The left hand of a desk robot is a closed fist that pushes 50 g objects aside and has no moving fingers; 40 are needed a year, for dry rooms. It fits on the forearm's end, measured from the elbow axis with x forward, y outboard and z up along the arm: a wrist 16 x 14 mm stops at z = -53, and from it a peg 12 mm (x) by 8 mm (y) goes on to z = -61, with two M2 inserts that open on its outboard face at x = ±3, z = -57.5. Their screws are M2 x 6 with small pan heads, 3 mm across; the common 4 mm head doesn't fit. The knuckles should lie about 95 mm from the elbow, where a stalled elbow presses with 9 N, and the thigh hangs 21 mm inboard of the arm's middle.

Nothing moves, so fingers, thumb and palm can be one print. PA12 powder gives the bevelled blocks of the fingers without supports, and it prints outer face up.

The peg enters a socket 12.3 x 8.3 mm with a flared mouth. The play in the peg's thickness is all on the palm side, so the two screws pull the peg's outboard face firmly against the socket. At 9 N on the knuckles the joint sees 9 N x 37.5 mm = 0.34 N m. The clamped face takes that first; if it slips, the socket's walls and the screws share it.

Their heads sit in counterbores in the back of the hand, over 2 mm of nylon.

The hand is hollowed behind the fingers, leaving a 2 mm back, because mass out here loads every joint of the arm. The hollow opens into the socket, which lets the powder out. The thumb folds over the fingers and stays short of the thigh. Three small dots mark the front.

The model, in CadQuery:

```python
"""Fist left."""

import cadquery as cq

PLAY = 0.15
FIST_TOP = -53
FIST_BACK = [(-8, FIST_TOP), (7, FIST_TOP), (15, -64), (14, -92), (-12, -89), (-13, -61)]
FIST_PALM = [(-8, FIST_TOP), (7, FIST_TOP), (13, -62), (13, -73), (-12, -73), (-12, -61)]
KNUCKLE_DOTS = [(3.5, -85), (7, -86.5), (4.5, -88.5)]
FINGER_X, FINGER_W, FINGER_PITCH, FINGER_DROPS = -11.5, 6, 6.4, (0, 1.5, 2.5, 2)
FINGER_JOINTS = [(0, (-6, 8), (-92.5, -84), 1.2), (0.2, (-13, -4), (-92, -79), 1.4), (0.4, (-10, 3), (-82, -76.5), 1)]  # taper, y, z, bevel
THUMB_JOINTS = [  # middle, turn, size, bevel
    ((10.5, -4, -64.5), (-15, -25, 0), (10, 10, 17), 2), ((15, -7, -75.5), (-25, 0, 0), (8, 9, 15), 2),
    ((9.5, -12.5, -78), (0, -10, 15), (15, 6, 7.6), 1.5),
]
DOT_D = 1.5
M2_CLEAR = 2.2
HEAD_BORE = 3.4
SHELL_GRIP = 2

PEG_X, PEG_Y, PEG_END = 6, 4, -61
FIST_SCREWS = [(x, -57.5) for x in (-3, 3)]


def block(x, y, z, bevel=0):
    """A box between two x, two y and two z."""
    box = cq.Workplane("XY", origin=(x[0], y[0], z[0])).box(x[1] - x[0], y[1] - y[0], z[1] - z[0], centered=False)
    return box.edges().chamfer(bevel) if bevel else box


def placed(middle, turn):
    """A workplane at a point, turned about its own x, then y, then z."""
    place = cq.Location(middle)
    for axis, angle in zip(((1, 0, 0), (0, 1, 0), (0, 0, 1)), turn):
        place = place * cq.Location((0, 0, 0), axis, angle)
    return cq.Workplane(cq.Plane(place))


def screw_holes(seats, y, grip, reach=4, d=M2_CLEAR):
    """Clearance holes, counterbored from the seat outward."""
    seat = cq.Workplane("XZ", origin=(0, y, 0)).pushPoints(seats)
    shanks = seat.circle(d / 2).extrude(grip + 0.1)
    heads = cq.Workplane("XZ", origin=(0, y, 0)).pushPoints(seats).circle(HEAD_BORE / 2).extrude(-reach)
    return shanks.union(heads)


def make_fist_left():
    back = cq.Workplane("XZ", origin=(0, 2, 0)).polyline(FIST_BACK).close().extrude(-10).faces(">Y").edges().chamfer(2)
    palm = cq.Workplane("XZ", origin=(0, 2, 0)).polyline(FIST_PALM).close().extrude(10).faces("<Y").edges().chamfer(2)
    fist = back.union(palm)

    for taper, y, z, bevel in FINGER_JOINTS:
        joint = block((taper, FINGER_W - taper), y, z, bevel)
        for k, drop in enumerate(FINGER_DROPS):
            fist = fist.union(joint.translate((FINGER_X + FINGER_PITCH * k, 0, -drop)))
    for middle, turn, size, bevel in THUMB_JOINTS:
        fist = fist.union(placed(middle, turn).box(*size).edges().chamfer(bevel))

    bore_x, bore_y = 2 * (PEG_X + PLAY), 2 * (PEG_Y + PLAY)
    bore = cq.Workplane("XY", origin=(0, -PLAY, PEG_END - 2)).rect(bore_x, bore_y).extrude(FIST_TOP - PEG_END + 2)
    lead_in = (
        cq.Workplane("XY", origin=(0, -PLAY, FIST_TOP - 0.5))
        .rect(bore_x, bore_y)
        .workplane(offset=0.5)
        .rect(bore_x + 1, bore_y + 1)
        .loft(ruled=True)
    )
    dots = cq.Workplane("YZ", origin=(13.3, 0, 0)).pushPoints(KNUCKLE_DOTS).circle(DOT_D / 2).extrude(2.7)
    return (
        fist.cut(bore)
        .cut(lead_in)
        .cut(block((-9.5, 10), (-4, 10), (-71, PEG_END - 1.5)))
        .cut(block((-9.5, 10), (4, 10), (-84, -70)))
        .cut(screw_holes(FIST_SCREWS, PEG_Y + SHELL_GRIP, SHELL_GRIP, 8))
        .cut(dots)
    )


result = make_fist_left()
```
